The combined neutral and earth bar of a 400 V switchboard needs a support in each feeder cabinet that also bonds it to the earthed steel cabinet.

Take the bar's mid-height at the cabinet's middle as origin. The bar is copper, 100 high and 10 thick, and runs across the cabinet with its rear face 191 mm in front of the back wall. One M12 bolt holds it at the origin. Two more M12 bolts, at 150 mm either side and 30 mm lower, clamp the lugs of the outgoing neutral cables to the bar's front. All three go in from the front, and no spanner can reach behind the bar.

The bar weighs about 21 kg and rests on two such supports. The cable current should pass from lug to copper, not through the support. Each bolt needs a flat face at least 28 mm across behind the bar.

Order quantity is 80 a year, for a dry room.

No one can hold a nut behind the bar, so the support has to be the nut as well. I bend a flat bar of S235, 60 x 12 mm, into a wide U. Its front lies flat on the back of the copper and its two legs are welded to the cabinet's back wall, which makes the earth bond. The front and the threads must be masked when the cabinet is painted, as paint there would insulate the bond.

The 12 mm thickness gives each M12 thread one diameter of depth. Strength does not decide it: half the bar's weight, 104 N at 196 mm, stresses the two legs to under 2 MPa.

The legs are 400 mm apart between their middles. With an inside bend radius of 18 mm, the flat front reaches 26 mm past each cable bolt, so the whole clamped area bears. The 60 mm height takes in both rows of bolts, with 15 mm from their axes to the edges.

The lugs lie on the copper's front face, so the cables' current need not pass through the steel.

The part in build123d (millimetres):

```python
"""PEN bracket. Bonds the neutral to the earthed cabinet, and is the nut plate for the lugs of the outgoing cables.
x = 0 and z = 0 lie at the brief's origin; y = 0 is the cabinet's rear, 4 behind the face that the legs are welded to, and the front is toward -y."""

from math import atan2, tan
from build123d import *

CASE_T = 2
BUS_T = 10
BUS_Y = -200
PEN_Z = 345
NUT_PLATE_T = 12
NUT_PLATE_EDGE = 15
PEN_LUG_Z = PEN_Z - 30
MCCB_X = [-150, 150]
PLANES = {"X": (Plane.YZ, 1), "Y": (Plane.XZ, -1), "Z": (Plane.XY, 1)}  # a sketch's axes: y z, x z, x y
CUT = Mode.SUBTRACT
FAR = 8000
ORIGIN = [(0, 0)]


def grid(us, vs):
    return [(u, v) for u in us for v in vs]


def pair(apart, middle=0):
    return [middle - apart / 2, middle + apart / 2]


def circles(d, at=ORIGIN):
    with BuildSketch() as s:
        with Locations(*at):
            Circle(d / 2)
    return s.sketch


def fold(points, t, r=None):
    """Section of a strip of thickness t, bent along the middle line through points with inside radius r, or with one for each bend."""
    radii = [inside + t / 2 for inside in (r if isinstance(r, list) else [r or t] * len(points))]
    p = [Vector(*q) for q in points]
    ways = [(b - a).normalized() for a, b in zip(p, p[1:])]
    lefts = [Vector(-w.Y, w.X) for w in ways]
    with BuildSketch() as s:
        with BuildLine():
            for side in (t / 2, -t / 2):
                here = p[0] + lefts[0] * side
                for corner, radius, a, b, m, n in zip(p[1:], radii, ways, ways[1:], lefts, lefts[1:]):
                    angle = atan2(a.cross(b).Z, a.dot(b))
                    back, inward = radius * tan(abs(angle) / 2), radius if angle > 0 else -radius
                    centre = corner - a * back + m * inward
                    start, crown, end = (centre + v * (side - inward) for v in (m, (m + n).normalized(), n))
                    Line(here, start)
                    ThreePointArc(start, crown, end)
                    here = end
                Line(here, p[-1] + lefts[-1] * side)
            for k in (0, -1):
                Line(p[k] + lefts[k] * t / 2, p[k] - lefts[k] * t / 2)
        make_face()
    return s.sketch


def prism(axis, sketch, start, end, mode=Mode.ADD):
    """Extrudes a sketch along an axis of the part that is being built."""
    plane, sign = PLANES[axis]
    extrude(plane.offset(sign * start) * sketch, amount=end - start, dir=plane.z_dir * sign, mode=mode)


def holes(axis, d, at=ORIGIN, start=-FAR, end=FAR):
    if at:
        prism(axis, circles(d, at), start, end, CUT)


def length_of(axis, section, start, end, *drilled):
    """A length of one section, or a flat blank; drilled: the arguments of holes() for each pattern."""
    with BuildPart() as p:
        prism(axis, section, start, end)
        for pattern in drilled:
            holes(*pattern)
    return p.part


rear, front, (left, right), lugs = -2 * CASE_T, BUS_Y + (BUS_T + NUT_PLATE_T) / 2, pair(2 * MCCB_X[1] + 100), PEN_LUG_Z - PEN_Z
section = fold([(left, rear), (left, front), (right, front), (right, rear)], NUT_PLATE_T, 18)

result = length_of("Z", section, lugs - NUT_PLATE_EDGE, NUT_PLATE_EDGE, ("Y", 12, ORIGIN + grid(MCCB_X, [lugs])))
```
